The pelvis of a walking-leg rig has a side assembly at each end, and this part ties the two together at the rear and rests on the stand.

Datum: the middle of its length and width, at its underside.
- Two risers, 35 mm square, support it 160 mm either side of the middle. An M8 screw passes down through each into the stand.
- At each end a 10 mm steel plate bears on it, 315 mm from the middle. Two M5 screws come through the plate, 9 and 26 mm above the underside.
- A sheet-metal motor deck lies on top, 35 mm above the underside. It must lie flat, and is held by M5 screws 250 mm either side of the middle and 2.5 mm to the rear.
- When a foot is held, each end is pushed up or down with up to 600 N.
- Indoors; 10 a year.

The deck and the risers set the height at 35 mm, so I take 35 mm square bar of 6061 and saw it to 630 mm, the distance between the two plates.

Each end overhangs its riser's screw by 155 mm, so 600 N gives 93 N m there. The section is weakest at that screw. Leaving out the full 14 mm of the counterbore's width, 21 × 35² / 6 = 4290 mm³ remains, and the stress is 22 MPa. Solid bar is ample and gives depth for threads.

The M8 holes are counterbored 15 mm deep, which sinks the 8 mm heads well below the deck. The deck's screws get M5 threads 10 mm deep in the top. Each end has two M5 threads 12 mm deep. The mill makes the upright holes; a jig guides those in the ends, because the bar is too long to stand up easily.

The model, in FreeCAD:

```python
"""Rear beam."""

import FreeCAD as App
import Part
from FreeCAD import Vector

PITCH = {3: 0.5, 4: 0.7, 5: 0.8, 6: 1, 8: 1.25}
CORE = {3: 2.5, 4: 3.3, 5: 4.2, 6: 5, 8: 6.8}
CLEAR = {3: 3.2, 4: 4.3, 5: 5.5, 6: 6.6, 8: 9}
POST_Y = 160
BEAM, BEAM_FRONT, BEAM_L, BEAM_UP = 35, -19, 280, 46
BEAM_REAR = BEAM_FRONT + BEAM_L
Y_BEAM = 308
RECESS_DEPTH = 17
HANGER_T = 10
HANGER_TAP = 12
Y_RECESS = Y_BEAM + RECESS_DEPTH
Y_HANGER = Y_RECESS - HANGER_T
REAR_X = BEAM_REAR - BEAM / 2  # rear beam and risers
RISER_BORE_D, RISER_BORE_DEPTH = 14, 15
TAP_DEPTH = 10
DECK_REAR_SCREW = (246, 250)  # into the rear beam
SCREW_ROWS = (55, 72)  # heights of the end plates' screws, from a level BEAM_UP below the underside


def tapped_hole(size, depth, origin, normal):
    """A blind thread, with the tap drill three pitches deeper."""
    core, floor = CORE[size] / 2, depth + 3 * PITCH[size]
    inward = normal * -1
    thread = Part.makeCylinder(size / 2, depth, origin, inward)
    drill = Part.makeCylinder(core, floor, origin, inward)
    tip = Part.makeCone(core, 0, 0.6 * core, origin + inward * floor, inward)
    return thread.fuse([drill, tip])


part = Part.makeBox(BEAM, 2 * Y_HANGER, BEAM, Vector(-BEAM / 2, -Y_HANGER, 0))

holes = []
for y in (-POST_Y, POST_Y):
    through = Part.makeCylinder(CLEAR[8] / 2, BEAM, Vector(0, y, 0))
    bore = Part.makeCylinder(RISER_BORE_D / 2, RISER_BORE_DEPTH, Vector(0, y, BEAM - RISER_BORE_DEPTH))
    holes.append(through.fuse(bore))
for way in (-1, 1):
    origin = Vector(DECK_REAR_SCREW[0] - REAR_X, way * DECK_REAR_SCREW[1], BEAM)
    holes.append(tapped_hole(5, TAP_DEPTH, origin, Vector(0, 0, 1)))
for way in (-1, 1):
    for up in SCREW_ROWS:
        origin = Vector(0, way * Y_HANGER, up - BEAM_UP)
        holes.append(tapped_hole(5, HANGER_TAP, origin, Vector(0, way, 0)))

result = part.cut(holes).removeSplitter()
Part.show(result)
```
